Four AWG28 leads leave a 20 mm square stepper motor through one side, and a pull on them must not reach their solder joints. Heights are from the motor's axis, depths from the stator's rear face.

- Circuit board: a tab 8.2 mm wide rises to 10.5 mm, at a depth of 3.0 to 3.8 mm. The leads are soldered at a height of 9.3 mm, at a 2 mm pitch, and rise at a depth of 2.8 mm.
- End cap: a T-slot, 5 mm deep and open toward the stator. At its closed end it is 10.3 mm wide above a height of 8.65 mm and 11.9 mm wide below; it widens 3° a side toward the stator. The cap slides on last.
- Coil ends fill an eight-sided space 17.8 mm across.
- The motor's side is at 10 mm; nothing may pass 13 mm.
- 3,000 a year, plus a sister range.

This is a small hood moulded in PA6, which insulates and gives a little round the leads.

Two rails, 11.8 mm wide overall, lie under the lips of the cap's slot. They have the same 3° taper and 0.05 mm of play, so the closing cap traps the hood without screws. The foot is hollowed to an eight-sided outline 18.2 mm across, clear of the coil ends.

Outside the case the hood is 14 × 5 mm and reaches 12.4 mm, over the board's tab. Its cavity is 8.6 mm wide and ends at 11.1 mm, so it clears the tab by 0.2 mm a side and 0.6 mm on top. The rear wall covers the solder joints.

Four holes of 0.75 mm go through the 1.3 mm roof, in line with the pads. They pinch each lead's insulation, but alone they take only a light pull: 2.8 mm² of smooth hole, at some 5 MPa and a friction of 0.3, holds about 4 N, while the lead's copper stands about 18 N. Beyond 4 N the lead would slip and load its solder joint. So about 0.05 ml of thick epoxy goes into the cavity before the hood is pushed down over the tab, and sets with the cap on; it locks leads, tab and hood together. For its grip the leads are stripped up to the roof and cleaned of flux. Between solder and roof, some 1.3 mm of bare copper, 0.38 mm thick, then lies in the epoxy: 1.55 mm² at some 15 MPa holds about 23 N, so the copper breaks first. The leads' designer is asked for 0.8 to 0.9 mm over the insulation, as AWG28 fixes only the copper and a thinner lead would be loose in its hole. A small countersink eases each hole's outer edge. Both ends of the hood have a shallow sunk panel.

The model, in CadQuery:

```python
"""Lead exit. A hood over the board's tab; z runs up from the motor's axis, y back from the stack."""

from math import cos, radians, sin, tan
import cadquery as cq

EDGE = 0.2  # the foot is this much shorter than the hood
LEAD = 0.3  # radius on the hood's outer edges
FRAME = 20
NOTCH_DRAFT = 3
WELL_AF = 18.2
POLES = 8
POLE_PITCH = 360 / POLES
INSULATOR_H = 3
EXIT_W, EXIT_L, EXIT_H = 14, 5, 2.4
PANEL_W, PANEL_H, PANEL_DEPTH = 3.4, 1.6, 0.2  # sunk in each end of the lead exit
EXIT_NECK_W, EXIT_WALL, EXIT_FLOOR, EXIT_ROOF = 10.2, 0.8, 8.5, 11.1
RAILS_W, RAIL_TOP = 11.8, 8.6  # two tapered rails slide under the lips of the cap's notch
EXIT_NECK_L = EXIT_L - EDGE
EXIT_TOP = FRAME / 2 + EXIT_H
LEAD_HOLE, LEAD_PITCH = 0.75, 2  # each hole pinches the insulation of its AWG28 lead, 0.8 to 0.9 thick
LEAD_GRIP = 12.3  # from the axis
LEAD_BACK = INSULATOR_H - 0.2  # from the stack
LEADS = [("B2", "blue"), ("A2", "green"), ("B1", "red"), ("A1", "black")]
LEAD_X = [(i - 1.5) * LEAD_PITCH for i in range(len(LEADS))]


def octagon(across):
    """A flat faces each pole."""
    radius = across / 2 / cos(radians(POLE_PITCH / 2))
    angles = [radians((i + 0.5) * POLE_PITCH) for i in range(POLES)]
    return cq.Workplane("XZ").polyline([(radius * cos(a), radius * sin(a)) for a in angles]).close()


def exit_notch():
    """A T-slot, open toward the stack."""
    spread = EXIT_L * tan(radians(NOTCH_DRAFT))
    bottom = RAIL_TOP - EXIT_H

    def wedge(width):
        front, back = width / 2 + spread, width / 2
        return (
            cq.Workplane("XY", origin=(0, 0, bottom))
            .polyline([(-front, 0), (front, 0), (back, EXIT_L), (-back, EXIT_L)])
            .close()
            .extrude(2 * EXIT_H)
        )

    rail_side = (
        cq.Workplane("YZ")
        .polyline([(0, bottom), (EXIT_L, bottom), (EXIT_L, RAIL_TOP), (0, RAIL_TOP + spread)])
        .close()
        .extrude(RAILS_W, both=True)
    )
    return wedge(RAILS_W).intersect(rail_side).union(wedge(EXIT_NECK_W))


foot = (
    cq.Workplane("XY", origin=(0, EXIT_L / 2, RAIL_TOP - EXIT_WALL))
    .box(EXIT_W, EXIT_NECK_L, FRAME / 2 - RAIL_TOP + EXIT_WALL, centered=(True, True, False))
    .intersect(exit_notch())
    .cut(octagon(WELL_AF).extrude(EXIT_WALL - EXIT_L))  # clears the coil ends
)

panels = (
    cq.Workplane("XY", origin=(0, EXIT_L / 2, EXIT_TOP - PANEL_H))
    .rarray(EXIT_W, 1, 2, 1)
    .box(2 * PANEL_DEPTH, PANEL_W, PANEL_H, centered=(True, True, False))
)
chamber = cq.Workplane("XY", origin=(0, EXIT_L / 2, EXIT_FLOOR)).box(  # epoxy in here holds the leads
    EXIT_NECK_W - 2 * EXIT_WALL,
    EXIT_L - 2 * EXIT_WALL,
    EXIT_ROOF - EXIT_FLOOR,
    centered=(True, True, False),
)
mouth = cq.Workplane("XY", origin=(0, EXIT_L / 2, EXIT_FLOOR - EXIT_H)).box(
    EXIT_NECK_W - 2 * EXIT_WALL, EXIT_L, EXIT_H, centered=(True, True, False)
)

hood = (
    cq.Workplane("XY", origin=(0, EXIT_L / 2, FRAME / 2))
    .box(EXIT_W, EXIT_L, EXIT_H, centered=(True, True, False))
    .edges("|Z or >Z")
    .fillet(LEAD)
    .cut(panels)
    .union(foot)
    .cut(chamber)
    .cut(mouth)
    .copyWorkplane(cq.Workplane("XY", origin=(0, LEAD_BACK, EXIT_TOP)))
    .pushPoints([(x, 0) for x in LEAD_X])
    .cskHole(LEAD_HOLE, LEAD_HOLE + 2 * (EXIT_TOP - LEAD_GRIP), 90, depth=EXIT_TOP - EXIT_ROOF)
)

result = hood
```
